The two front wheels of a robot car steer together through a track rod. We need its middle piece, 2,000 a year.

A bought ball end sits at each side. The ball centres are 85.6 mm apart with the wheels straight. Each ball end reaches 17 mm from its ball's centre toward the middle, and has an M3 right-hand thread 9 mm deep in that end. A thin M3 nut locks it.

The length is set once in a gauge before fitting, and has to be adjustable by about 1 mm either way. The worst load is a push or pull of 210 N, when one wheel is blocked and the servo stalls at full lock. Indoor use, in view from the front.

Buckling is the only way this rod could fail early. Taken at the thread's 2.4 mm core over the whole 85.6 mm, a steel rod buckles at π² x 205,000 x 1.63 / 85.6² = 450 N, twice the load. So a plain rod no thicker than its M3 thread is enough.

The rod is C45 wire cut to 67 mm, with an M3 thread cut on each end.

Between the ball ends there are 51.6 mm, so the rod enters each by 7.7 mm. That is more than two diameters of grip and leaves 1.3 mm of depth for shortening. The threads are 11 mm long, which gives the locknut its place and room to lengthen. Chamfers of 0.3 mm start the thread. The finish is blackened.

CAD program (OpenSCAD, mm):

```openscad
// Long rod.

$fn = 96;

WHEELBASE = 140;
KINGPIN_Y = 53;
M3 = 3;
BREAK = 0.3;
ARM_X = 27;
ARM_Y = ARM_X * KINGPIN_Y / WHEELBASE;  // the arms aim at the middle of the rear axle
BALL_END_L = 17;
ROD_GRIP = 7.5;
ROD_INSET = BALL_END_L - ROD_GRIP;
LONG_ROD_L = round(2 * (KINGPIN_Y - ARM_Y) - 2 * ROD_INSET);

module rod(length) {
    r = M3 / 2;
    h = length / 2;
    rotate_extrude()
        polygon([
            [0, -h],
            [r - BREAK, -h],
            [r, -h + BREAK],
            [r, h - BREAK],
            [r - BREAK, h],
            [0, h]
        ]);
}

rod(LONG_ROD_L);
```
